The last intermediate gear of a micro servo drives the output wheel, which stalls at 0.333 N m. It turns on a fixed 1.2 mm pin, resting on the gear below at z = 0, with a stop face at z = 3.8 mm. Six millimetres away, on one common axis, are its driver and the output wheel. The driver has 13 teeth, module 0.2, 20 degrees, shift +0.6, from z = -0.3 to 1.3. The output wheel has 29 teeth, module 0.3, 25 degrees, shift -0.15, from z = 1.5 to 3.5. The housing leaves a radius of 4.9 mm up to z = 1.5, 4.2 mm from there to z = 2.7 and 2.5 mm above that. Grease is used. Make 200,000 a year; teeth finer than module 0.3 can't be cut in-house.

The output wheel's pitch radius is 4.35 mm, so this gear's small teeth carry 333 / 4.35 = 77 N. On 6.0 mm centres the pinion has 40 - 29 = 11 teeth of module 0.3. Root stress is about 77 / (2.0 x 0.3 x 0.31) = 410 MPa, which calls for hardened steel.

The wheel gets 60 - 13 = 47 teeth of module 0.2, too fine to cut here. Both are therefore formed in one metal injection moulding of 42CrMo4.

The wheel is 1.2 mm thick and passes 0.3 mm under the output wheel. The pinion's teeth run on to z = 3.55, past the output wheel's upper face. At 3.65 mm overall the gear keeps 0.15 mm of end play. Its 1.23 mm bore leaves 0.66 mm of steel under the pinion's roots.

The model, in CadQuery:

```python
"""Fourth gear."""

import math
import cadquery as cq

DECK_Z = 14.7
PAD_H = 0.1
MAIN_PIN_D = 1.2
PIN_PLAY = 0.03


class Teeth:
    def __init__(self, module, count, shift, pressure_angle, addendum, dedendum):
        self.module = module
        self.count = count
        self.shift = shift
        self.pressure_angle = pressure_angle
        self.addendum = addendum
        self.dedendum = dedendum

    @property
    def pitch_r(self):
        return self.module * self.count / 2

    @property
    def tip_r(self):
        return self.pitch_r + self.module * (self.addendum + self.shift)

    @property
    def root_r(self):
        return self.pitch_r - self.module * (self.dedendum - self.shift)


class Gear:
    def __init__(self, wheel, pinion, wheel_face, height, bore):
        self.wheel = wheel
        self.pinion = pinion
        self.wheel_face = wheel_face
        self.height = height
        self.bore = bore


BACKLASH = 0.04  # of each mesh; centres that close by the seats' whole tolerance take up 0.03
WHEEL_ADDENDUM, ROOT_CLEARANCE = 1.1, 0.3  # in modules


def stage(module, pinion, wheel, shift, addendum, pressure_angle=20):
    """A pinion and the wheel that it drives, shifted by equal and opposite amounts; the pinion's addendum leaves it a tip land."""
    return (Teeth(module, pinion, shift, pressure_angle, addendum, WHEEL_ADDENDUM + ROOT_CLEARANCE),
            Teeth(module, wheel, -shift, pressure_angle, WHEEL_ADDENDUM, addendum + ROOT_CLEARANCE))


PINION_3, WHEEL_4 = stage(0.2, 13, 47, 0.6, 0.9)
PINION_4, OUTPUT_WHEEL = stage(0.3, 11, 29, 0.15, 1.0, pressure_angle=25)  # 77 N at stall: both are hardened steel
FACE_2 = 0.6
FACE_3 = 0.9
FACE_4 = 1.2
OUTPUT_FACE = 2.0
WHEEL_GAP = 0.3
GEAR_END_PLAY = 0.15
NOSE_H = 0.1
NOSE_STEP = 0.03
BORE_CHAMFER = 0.08
DIMPLE_D, DIMPLE_DEPTH = 0.8, 0.2  # the gate's scar lies sunk in it
GEAR_2_Z = DECK_Z + PAD_H
GEAR_3_Z = GEAR_2_Z + FACE_2 + WHEEL_GAP
GEAR_4_Z = GEAR_3_Z + FACE_3 + WHEEL_GAP
OUTPUT_Z = GEAR_4_Z + FACE_4 + WHEEL_GAP
GEAR_4 = Gear(WHEEL_4, PINION_4, FACE_4, OUTPUT_Z + OUTPUT_FACE + GEAR_END_PLAY - GEAR_4_Z, MAIN_PIN_D + PIN_PLAY)


def polar(radius, angle):
    return radius * math.cos(angle), radius * math.sin(angle)


def tooth_outline(teeth):
    """Involute spur teeth with rounded roots; one tooth points along +x."""
    alpha = math.radians(teeth.pressure_angle)
    base_r, step = teeth.pitch_r * math.cos(alpha), 2 * math.pi / teeth.count
    foot_r = max(base_r, teeth.root_r + ROOT_CLEARANCE * teeth.module)

    def half_angle(radius):
        roll = math.acos(min(1, base_r / radius))
        at_pitch = (math.pi / 2 + 2 * teeth.shift * math.tan(alpha) - BACKLASH / teeth.module / 2) / teeth.count
        return at_pitch + math.tan(alpha) - alpha - math.tan(roll) + roll

    radii = (foot_r, (foot_r + teeth.tip_r) / 2, teeth.tip_r)
    outline = cq.Workplane("XY").moveTo(*polar(foot_r, -half_angle(foot_r)))
    for middle in (k * step for k in range(teeth.count)):
        rising, falling = ([polar(r, middle + side * half_angle(r)) for r in radii] for side in (-1, 1))
        outline = (
            outline
            .threePointArc(rising[1], rising[2])
            .threePointArc(polar(teeth.tip_r, middle), falling[2])
            .threePointArc(falling[1], falling[0])
            .threePointArc(polar(teeth.root_r, middle + step / 2), polar(foot_r, middle + step - half_angle(foot_r)))
        )
    return outline.close()


def gate_radius(wheel, bore):
    """A wheel is gated on its flat face, midway between bore and teeth."""
    return (bore / 2 + wheel.root_r) / 2


gear = GEAR_4

nose = cq.Workplane("XY").circle(gear.pinion.root_r - NOSE_STEP).extrude(gear.height)
bore = cq.Workplane("XY").circle(gear.bore / 2).extrude(gear.height)
dimple = (
    cq.Workplane("XY")
    .center(gate_radius(gear.wheel, gear.bore), 0)
    .circle(DIMPLE_D / 2)
    .extrude(DIMPLE_DEPTH)
)

result = (
    tooth_outline(gear.wheel).extrude(gear.wheel_face)
    .union(tooth_outline(gear.pinion).extrude(gear.height - NOSE_H))
    .union(nose)
    .cut(bore)
    .edges("%CIRCLE")
    .filter(lambda e: abs(e.radius() - gear.bore / 2) < 1e-6)
    .chamfer(BORE_CHAMFER)
    .cut(dimple)
)
```
